This is the upper floor of a small caged drone's body. It carries the electronics and ties in four arms. Datum: body centre, x sideways, y aft, in mm.

- M3 spacers below: (±44, ±63.5), (±38, 90), (±32, 0).
- Arms 4 thick lie on lines from (0, ±36), splayed 25° from x. Their tabs, 2 high with 0.6 chamfers, run from 34 to 48 along the line; an M2 screw sits at 52.5. A knock loads one tab end with 400 N.
- Battery catches 2 thick: tabs at x ±31.9, y 69 to 83.
- Threads needed: M3 at (±15.25, ±15.25); M2.5 at (±23, 61), (±23, 85), (±26, −55.5), (±26, 46.5).
- Plugged leads pass near (0, −45), motor leads at both edges from y 29 to 42, thin aerial leads at (31, −58.5) and (−31, 60).
- Live boards and leads lie just above.
- Room: 120 wide, y −77 to 98.
- 200 a year.

Live boards close above call for an insulating floor, so it is phenolic laminate, routed from sheet. At 2 mm it lies flush with the tabs.

A router leaves round corners, which would let a square tab bear only on its two edges. The loaded slots therefore have undercut corners, and each end stays square over the arm's full 4 mm. Behind the tab's chamfer 1.4 mm of height is left, so 400 N gives 400 / (4 × 1.4) = 71 MPa.

Laminate holds small threads badly, so twelve 4.2 mm holes take pressed-in metal nuts and posts.

The front window, 39 × 43.5 mm, passes leads with their plugs. Two more windows between the nuts take out weight. Notches in both edges let the motor leads drop past the side. The outline widens only at the arms and the rear spacers, and stays 70 mm wide at the waist.

The part in build123d (millimetres):

```python
"""Deck."""

from math import atan2, cos, degrees, radians, sin
from build123d import *

CLEAR = {1.6: 1.8, 2: 2.2, 2.5: 2.7, 3: 3.2}  # close clearance holes
NUT_HOLE = 4.2
RELIEF = 1.6  # diameter to which the slots' undercut corners are rounded
UNDERCUT = (1.7, 0.9)  # width and depth of the T-bone corners that leave the ends of the arms' and catches' slots whole
PLATE_T = 2
ARM_T, ARM_Y, ARM_ANGLE = 4, 36, 25
ARM_ROOT = 34
ARM_TAB = (ARM_ROOT, 48)
TAB_PLAY = 0.1
ROOT_R = 52.5
EAR_POSTS = [(sx * 44, sy * 63.5) for sx in (1, -1) for sy in (-1, 1)]
TOWER_POSTS = [(38, 90), (-38, 90)]
MID_POSTS = [(32, 0), (-32, 0)]
POSTS = EAR_POSTS + TOWER_POSTS + MID_POSTS
CATCH_X = 31.9
CATCH_TAB = (69, 83)
NOTCH_X, NOTCH_Y = 29.5, (29, 42)  # the rear controllers' leads are laid into the deck's edge
CORNERS = [(1, -1), (-1, -1), (1, 1), (-1, 1)]
COVER_X = 35
COVER_FRONT = -73.5
COVER_STEP = -64
COVER_REAR = 94.5
BROW_X = 27
TOWER_X = 42.5
CARRIER_POSTS = [(x, y) for x in (26, -26) for y in (-55.5, 46.5)]
PILOT_HOLES = 30.5
RADIO_Y = 73
RADIO_HOLES = (46, 24)
COAX_HOLES = [(31, -58.5), (-31, 60)]


def shape(corners, plane=Plane.XY, grow=0):
    """A sketch through corners (u, v) or (u, v, radius)."""
    with BuildSketch(plane) as sketch:
        Polygon(*[c[:2] for c in corners], align=None)
        for c in corners:
            if len(c) > 2:
                fillet(sketch.vertices().sort_by_distance((c[0], c[1], 0))[0], c[2])
        if grow:
            offset(amount=grow)
    return sketch.sketch


def oblong(us, vs, plane=Plane.XY, r=0):
    """A rectangle between two values of u and two of v."""
    return shape([(us[i], vs[j], r)[:3 if r else 2] for i, j in ((0, 0), (1, 0), (1, 1), (0, 1))], plane)


def discs(places, d, plane=Plane.XY):
    with BuildSketch(plane) as sketch:
        with Locations(*places):
            Circle(d / 2)
    return sketch.sketch


def both(half):
    """The corners of one side, and those of the other."""
    return half + [(-c[0], *c[1:]) for c in reversed(half)]


def span(size, middle=0):
    return middle - size / 2, middle + size / 2


def grid(u, v, middle=(0, 0)):
    return [(a, b) for a in span(u, middle[0]) for b in span(v, middle[1])]


def polar(r, angle):
    return r * cos(radians(angle)), r * sin(radians(angle))


def plan(place, x, y, *r):
    """Where a point of a placed piece lies, seen from above."""
    p = (place * Pos(x, y, 0)).position
    return (p.X, p.Y, *r)


CUT = Mode.SUBTRACT


def arm_frame(sx, sy):
    """X runs out along the arm, Z is up."""
    c, s = polar(1, ARM_ANGLE)
    return Location((0, sy * ARM_Y, 0), (0, 0, degrees(atan2(sy * s, sx * c))))


def by_arm(corner, r, inward, *more):
    """A point in plan: r along the arm, and so far toward the aircraft's waist."""
    return plan(arm_frame(*corner), r, -corner[0] * corner[1] * inward, *more)


def slot_ends(us, vs):
    return [(u, v) for u in us for v in vs]


def tab_slot(us, thickness, middle=0):
    """Corners of the slot that takes a tab."""
    return slot_ends((us[0] - TAB_PLAY, us[1] + TAB_PLAY), span(thickness + 2 * TAB_PLAY, middle))


def undercut(u, edge, along, into):
    """Corners of a T-bone: a flank runs on into the edge that it meets, and comes back to that edge beside itself."""
    beside, floor = u + along * UNDERCUT[0], edge + into * UNDERCUT[1]
    return [(u, floor, RELIEF / 2), (beside, floor, RELIEF / 2), (beside, edge)]


def bearing_slot(us, thickness):
    """The slot that takes a tab whose ends carry load, along x."""
    (a, low), _, _, (b, high) = tab_slot(us, thickness)
    return shape(undercut(a, low, 1, -1) + undercut(b, low, -1, -1)[::-1] + undercut(b, high, -1, 1) + undercut(a, high, 1, 1)[::-1])


def flat_plate(outline, windows, holes, thickness=PLATE_T):
    with BuildPart() as plate:
        extrude(outline, amount=thickness)
        for window in windows:
            extrude(window, amount=thickness, mode=CUT)
        for d, places in holes.items():
            extrude(discs(places, d), amount=thickness, mode=CUT)
    return plate.part


BROW = [(BROW_X, COVER_FRONT, 5), (BROW_X, COVER_STEP, 2.5)]
TOWER = [(COVER_X, 81, 4), (TOWER_X, 86, 3), (TOWER_X, COVER_REAR, 4.4)]
EAR = [(57, 52.5, 1.5), (55.5, 60, 2), (47, 70.5, 2)]
HULL = both(BROW + [(COVER_X, COVER_STEP, 3), *[(x, -y, r) for x, y, r in reversed(EAR)], (COVER_X, -42, 6), (COVER_X, 42, 14), *EAR, (COVER_X, 70.5, 3)] + TOWER)
PLATE_SLOTS = [arm_frame(*c) * bearing_slot(ARM_TAB, ARM_T) for c in CORNERS] + \
              [Location((k * CATCH_X, 0, 0), (0, 0, 90)) * bearing_slot(CATCH_TAB, PLATE_T) for k in (1, -1)]
ROOT_SCREWS = [by_arm(c, ROOT_R, 0) for c in CORNERS]
PILOT_NUTS, RADIO_NUTS = grid(PILOT_HOLES, PILOT_HOLES), grid(*RADIO_HOLES, (0, RADIO_Y))


def deck_sketches():
    windows = [oblong(span(39), (-67.5, -24), r=5), oblong(span(30), (24, 54), r=5), oblong(span(30), span(22, RADIO_Y), r=5)]
    holes = {CLEAR[3]: POSTS + COAX_HOLES, CLEAR[2]: ROOT_SCREWS, NUT_HOLE: CARRIER_POSTS + PILOT_NUTS + RADIO_NUTS}
    with BuildSketch() as outline:
        add(shape(HULL))
        for k in (1, -1):
            add(oblong((k * NOTCH_X, k * (COVER_X + 8)), NOTCH_Y, r=2), mode=CUT)
    return outline.sketch, windows + PLATE_SLOTS, holes


result = flat_plate(*deck_sketches())
```
